This part holds the inner end of one arm in the hub of a six-rotor drone, between two 3 mm aluminium plates that lie 47 mm apart; 300 are needed a year. From the part's centre, with x outward, the arm is a 40 mm tube on the x axis, midway between the plates, that ends at x = -36.5 and has a hole for a 4 mm dowel in its underside at x = -31.5, which sets its twist. Both plates have 5.5 mm holes at x = ±30.5, y = ±24.5 and end at x = 38.5, and a cable plug reaches out to x = -42.5. A rotor at x = 711.5 lifts with up to 147 N.

The rotor's lift has to leave the tube as a couple, so I want two supports far apart and little between them. At the outer support the moment is 147 N x 0.68 m = 100 N m. Two walls 10 mm thick, 63 mm apart between centres, turn it into 1.7 kN at the outer one, where the lift adds to it, and 1.6 kN at the inner one.

Between the walls only two 2 mm webs remain. They carry that force as shear: 1.6 kN / (2 x 2 x 47 mm²) = 8.5 MPa, which is little for 6061.

The block is milled from solid, 73 x 58 x 47 mm. Its pocket is open at top and bottom, with 6.5 mm corners for a stout cutter. The four bolt holes run down through the thick walls, so the bolts clamp solid metal between the plates.

The bore is 40.3 mm, which leaves 0.15 mm a side for glue, and both its mouths are chamfered to lead the tube in. A 3.98 mm hole in the inner wall grips the dowel.

The model, in CadQuery:

```python
"""Root block. Two walls carry the tube; the webs between them turn the arm's moment into push and pull in the hub plates."""

import cadquery as cq

GLUE = 0.3
LEAD_IN = 0.5
CLEAR = {2.2: 2.6, 2.9: 3.4, 3: 3.4, 4: 4.5, 5: 5.5, 6: 6.6}
DOWEL_D = 4
PIN_PRESS = 0.02
HUB_GAP = 47
HUB_IN = HUB_GAP / 2
ROOT_LEN = 73
ROOT_W = 58
ROOT_WALL, ROOT_WEB, ROOT_CORNER, ROOT_BOLT_X, ROOT_BOLT_Y = 10, 2, 6.5, 30.5, 24.5  # the bolts' places are from the block's centre
ROOT_DOWEL_X = (ROOT_WALL - ROOT_LEN) / 2
TUBE_D = 40
SOCKET_BORE = TUBE_D + GLUE

ROOT_PATTERN = [(x, y) for x in (-ROOT_BOLT_X, ROOT_BOLT_X) for y in (-ROOT_BOLT_Y, ROOT_BOLT_Y)]


def root_pocket():
    return (
        cq.Workplane("XY")
        .box(ROOT_LEN - 2 * ROOT_WALL, ROOT_W - 2 * ROOT_WEB, HUB_GAP)
        .edges("|Z")
        .fillet(ROOT_CORNER)
    )


block = (
    cq.Workplane("XY")
    .box(ROOT_LEN, ROOT_W, HUB_GAP)
    .faces(">X")
    .workplane(origin=(0, 0, 0))
    .hole(SOCKET_BORE)
    .edges("%CIRCLE")
    .chamfer(LEAD_IN)
    .cut(root_pocket())
    .faces(">Z")
    .workplane(origin=(0, 0, 0))
    .pushPoints(ROOT_PATTERN)
    .hole(CLEAR[5])
)

# for the dowel that clocks the tube
dowel_hole = (
    cq.Workplane("XY")
    .center(ROOT_DOWEL_X, 0)
    .circle((DOWEL_D - PIN_PRESS) / 2)
    .extrude(-HUB_IN)
)

result = block.cut(dowel_hole)
```
